A spraying drone stands on two bent-tube landing hoops. This part ties their rear legs together and carries a radar.

Datum: the drone's middle plane, on the part's own level axis.

- The 28 mm leg tubes cross this axis at 205 mm to each side.
- A split clamp on each leg has a 20 mm bore for this part, reaching 54 mm inward from the leg's axis. An M4 screw crosses it 44 mm from the leg's axis, pointing aft and 26° above horizontal.
- The 0.6 kg radar hangs on a saddle from two vertical M4 screws, 82 and 104 mm from the middle, on the drone's left. Its axis is 106 mm lower, and its centre of mass is about 30 mm from the middle on the same side.
- A 3 g landing at 92 kg spreads each leg with about 90 N at its foot, 540 mm below the leg's top. This part ties the leg 305 mm below the top.
- Rain, spray chemicals and wash water.
- 40,000 a year.

The part ties two legs and carries a light radar, so a straight tube does the whole job. I saw it from 20 x 1.5 mm aluminium 6063-T6, drill it in a jig and anodise it against the chemicals.

It is 374 mm long. Each end stops 18 mm from the leg's axis, which leaves 2.7 mm to the leaning leg tube at the nearest point and still fills most of the clamp.

The spreading load is trivial: about the leg's top, 90 N x 540 / 305 makes 160 N in the tube, and on 87 mm² that is 2 MPa. A stiff hold at the leg's top adds to it, but far too little to matter. At 3 g the radar weighs 18 N. Because its mass hangs to one side of its screws, it bends the tube with up to 2.3 N m; on the 260 mm³ left beside a screw hole that is 9 MPa. Solid bar would only add mass.

Four 4.5 mm holes go right through. The end pair, 161 mm from the middle, follows the clamps' tilt. The radar pair is vertical, 64° round from it, so one jig must hold both directions.

The model, in OpenSCAD:

```openscad
// Rear crossbar. x runs along it from the drone's middle plane to the left; z is not up but follows the clamps' screws, forward and 26° below horizontal.

$fn = 96;

CLEAR = 4.5;  // M4
HINGE_X = 217;
FRONT_HINGE = [HINGE_X, -272, 485];
REAR_HINGE = [HINGE_X, 278, 592];
RAIL_HIGH = 70;
LEG_X = 165;
LEG_SPLAY = 7;
LEG_LEAN = 15;
BAR_D = 20;
BAR_WALL = 1.5;
BAR_HIGH = 253;
BAR_START = 18;
BAR_SCREW = 44;
SADDLE_SCREWS = [82, 104];
eps = 0.1;

RAIL_SLOPE = atan2(REAR_HINGE[2] - FRONT_HINGE[2], REAR_HINGE[1] - FRONT_HINGE[1]);

// Under the rail at a hinge
socket_z = REAR_HINGE[2] - RAIL_HIGH / 2 * cos(RAIL_SLOPE);

// Where a crossbar meets a leg
leg_out = cos(LEG_LEAN) * sin(LEG_SPLAY);
leg_up = cos(LEG_LEAN) * cos(LEG_SPLAY) * cos(RAIL_SLOPE) - sin(LEG_LEAN) * sin(RAIL_SLOPE);
tee_x = LEG_X + (socket_z - BAR_HIGH) * leg_out / leg_up;
tee_tilt = RAIL_SLOPE + atan(tan(LEG_LEAN) / cos(LEG_SPLAY));

bar_half = tee_x - BAR_START;

module ring(bore, d, length) {
    difference() {
        cylinder(d = d, h = length, center = true);
        cylinder(d = bore, h = length + 2 * eps, center = true);
    }
}

module hole() {
    cylinder(d = CLEAR, h = BAR_D + 2, center = true);
}

module bar_holes() {
    for (side = [1, -1])
        translate([side * (bar_half + BAR_START - BAR_SCREW), 0, 0])
            hole();

    // The rear bar also carries the radar.
    for (x = SADDLE_SCREWS)
        translate([x, 0, 0])
            rotate([90 - tee_tilt, 0, 0])
                hole();
}

difference() {
    rotate([0, 90, 0])
        ring(BAR_D - 2 * BAR_WALL, BAR_D, 2 * bar_half);
    bar_holes();
}
```
